From the load end of a main fuse, 1000 A has to reach a stud where the next module's tongue is bolted on. Datum: centre of that M8 stud, on the tongue's underside; x right, y up, z off the wall, mm.

- The tongue, 30 wide, comes from the right and ends at x -10. Its bolt head bears at z -8.
- Fuse stud M8 at (-36.5, -30.5): the fuse lies at z 8 under a 16 mm washer, and the bolt head bears at z 0.
- Sense lead stud M6 at (-39.5, -8.5), head also at z 0.
- Holding screw 3.5 mm at (-33.5, 7), head 6.6 across, support at z 0.
- A soft collar on the tongue starts at x 12.5.
- Minus pole: stay above y -48.
- Nuts M8 at 14 N·m; locker at 40 °C.
- Yearly need: 10,000.

The bolt heads fix an 8 mm thickness and an 8 mm step down to the tongue. Pressing that step into copper strip wastes far less metal than milling it from 16 mm plate, and adds no joint. The bar is notched, cropped, joggled, drilled and tinned.

The step must fit between the edge of the holding screw's head at x -30.2 and the tongue's end at -10. With an 8 mm inside radius, a 45° joggle takes 17.9 mm and fits.

The 23 mm leg to the fuse overlaps the start of the joggle by 6.5 mm. There the step fades out in a cone, within about 9 mm along the leg's edge, so the fuse seat stays flat and nothing is slit. The root of the leg has a 4 mm radius against tearing. The main section is 30 x 8 mm, 4.2 A/mm². The leg, 23 x 8 mm, carries the same 1000 A at 5.4 A/mm². Where it turns into the main section, the sense lead stud's 6.4 mm hole leaves 19 mm of width between the outer edge and the root: 6.6 A/mm² over a short neck.

The part in CadQuery (millimetres):

```python
"""Positive output bar. The brief's datum lies at (55, 48, 0) here; the axes point the same way."""

from math import cos, radians, sin, tan
import cadquery as cq

BAR_W = 30
BAR_T = 8
PLUS_Y = 48
PAD_END = 67
LINK_X = 55
GAP_X, GAP_W = -11.5, 44
LEG_W, LEG_END = 23, 5.5
FUSE_X, FUSE_Y, FUSE_PITCH = -12.25, 17.5, 61.5  # strip holder 61, studs M8: takes fuses made for 61 and for 62
TAP_Y, TAP_PITCH = 39.5, 54  # studs M6 for the supply lead and the fuse sense lead
PLUS_JOG = (27, 8, 45)
JOG_RUN_OUT, LEG_ROOT_R = 15, 4  # the positive joggle fades out along the leg, whose root is rounded against tearing
M8_HOLE = 8.5
M6_HOLE = 6.4
SCREW_HOLE = 4
PLUS_LINK = (LINK_X, PLUS_Y)
FUSE_OUT = (FUSE_X + FUSE_PITCH / 2, FUSE_Y)
TAP_OUT = (GAP_X + TAP_PITCH / 2, TAP_Y)
GAP_OUT = GAP_X + GAP_W / 2
LEG_ROOT = (GAP_OUT + LEG_W, PLUS_Y - BAR_W / 2)
PLUS_OUT_SCREWS = [(21.5, 55)]


def joggle_points(z, start, inside, slope):
    """Start, middle and end of both bends, on the bar's top (z = BAR_T) or underside (z = 0)."""
    r1, r2 = (inside + BAR_T, inside) if z else (inside, inside + BAR_T)
    a = radians(slope)
    end = start + BAR_T / tan(a) + (r1 + r2) * tan(a / 2)
    first = [(start + r1 * sin(t), z - r1 * (1 - cos(t))) for t in (0, a / 2, a)]
    second = [(end - r2 * sin(t), z - BAR_T + r2 * (1 - cos(t))) for t in (a, a / 2, 0)]
    return first + second


def draw_joggle(sketch, points):
    a, b, c, d, e, f = points
    return sketch.lineTo(*a).threePointArc(b, c).lineTo(*d).threePointArc(e, f)


def joggled_strip(x0, y, start, inside, slope):
    """Flat bar from x0 to the pad's end, which steps down one thickness from start on."""
    top, bottom = [joggle_points(z, start, inside, slope) for z in (BAR_T, 0)]
    profile = cq.Workplane("XZ", origin=(0, y, 0)).moveTo(x0, 0).lineTo(x0, BAR_T)
    profile = draw_joggle(profile, top).lineTo(PAD_END, 0).lineTo(PAD_END, -BAR_T)
    return draw_joggle(profile, bottom[::-1]).close().extrude(BAR_W / 2, both=True)


def flat_strip(x0, x1, y0, y1):
    return cq.Workplane(origin=(x0, y0, 0)).box(x1 - x0, y1 - y0, BAR_T, centered=False)


def run_out(z):
    """Cone from the joggle's step towards a tip beside the leg, cut short where the notch removes it."""
    x, y = LEG_ROOT
    step = cq.Workplane("XZ", origin=(0, y, 0)).moveTo(PAD_END, z)
    step = draw_joggle(step, joggle_points(z, *PLUS_JOG)).lineTo(PAD_END, z - BAR_T).close().val()
    tip = cq.Vector(x + LEG_ROOT_R, y - JOG_RUN_OUT, z)
    small = step.translate(tip * -1).scale(0.2).translate(tip)
    return cq.Workplane(obj=cq.Solid.makeLoft([step, small], True))


def plus_output_form():
    """The pressed form without its notch: the joggle runs out in a cone, so the fuse's seat stays flat."""
    strip = joggled_strip(GAP_OUT, PLUS_Y, *PLUS_JOG)
    apron = flat_strip(GAP_OUT, PAD_END, LEG_END, LEG_ROOT[1])
    return strip.union(apron).union(run_out(0)).cut(run_out(BAR_T))


notch = (
    cq.Workplane(origin=(LEG_ROOT[0] + BAR_W, LEG_ROOT[1] - BAR_W, 0))
    .box(2 * BAR_W, 2 * BAR_W, 4 * BAR_T)
    .edges("|Z")
    .fillet(LEG_ROOT_R)
)
bar = plus_output_form().cut(notch)
for d, places in ((M8_HOLE, [FUSE_OUT, PLUS_LINK]), (M6_HOLE, [TAP_OUT]), (SCREW_HOLE, PLUS_OUT_SCREWS)):
    bar = bar.copyWorkplane(cq.Workplane("XY", origin=(0, 0, BAR_T))).pushPoints(places).hole(d)

result = bar
```
